Between a centrifuge lid and the steel knob that clamps it goes a washer with two jobs: to let the knob turn easily, and to shut the lid's vent.

Measure up from the lid's top face; within 30 mm diameter the lid's steel centre lies 0.2 mm lower. The knob's head, 55 mm across its flat underside, bears at 4 mm; its shank is 16 mm. A circlip on the shank, 22.6 mm across its lugs, fills the space from 0.2 to 1.2 mm. It must pick the washer up almost at once when the knob is loosened. The vent's O-ring is 6 mm across, centred 20.5 mm from the axis, and stands 0.3 mm proud until pressed flat.

Clamp is 0.8 kN by hand and up to 1.9 kN at 14,000 rpm. The washer sees spills, ethanol and 121 °C steam. Quantity: 600 a year.

PTFE suits both jobs: it slides on steel with a friction of about 0.08, and steam and ethanol don't harm it. It is soft, so I check the pressure. The ring that touches the lid, 50 mm outside and 30 mm inside, has about 1,230 mm² without the vent's seat, so 1,900 / 1,230 = 1.5 MPa at speed. Spin adds hoop stress: at its edge a free ring carries 2,200 × 36.6² = 3 MPa, still well under PTFE's yield of about 10.

The outside diameter follows from the vent, whose O-ring reaches 23.5 mm from the axis; 25 mm covers it. The bore is 16.2 mm, loose on the shank.

Underneath, a recess 24 mm across and 1.3 mm deep hides the circlip. Its roof is 0.1 mm above the circlip, so the washer starts to lift after that much play. Plain sections like these are turned straight from rod.

The part in build123d (millimetres):

```python
"""Knob washer."""

from build123d import *

JOURNAL_BORE = 16.2
WASHER_D, WASHER_T, WASHER_RECESS_D, WASHER_RECESS_H = 50, 4, 24, 1.3


def outline(corners):
    """Half section of a turned piece. A corner is (diameter, z), or (diameter, z, radius) where it is rounded."""
    with BuildSketch() as half:
        Polygon(*[(d / 2, z) for d, z, *_ in corners], align=None)
        for d, z, radius in (corner for corner in corners if len(corner) == 3):
            fillet(half.vertices().sort_by_distance((d / 2, z))[0], radius)
    return half.sketch


WASHER_BORE = [(WASHER_RECESS_D, 0), (WASHER_RECESS_D, WASHER_RECESS_H), (JOURNAL_BORE, WASHER_RECESS_H), (JOURNAL_BORE, WASHER_T)]

with BuildPart() as washer:
    with BuildSketch(Plane.XZ):
        add(outline(WASHER_BORE + [(WASHER_D, WASHER_T), (WASHER_D, 0)]))
    revolve(axis=Axis.Z)

result = washer.part
```
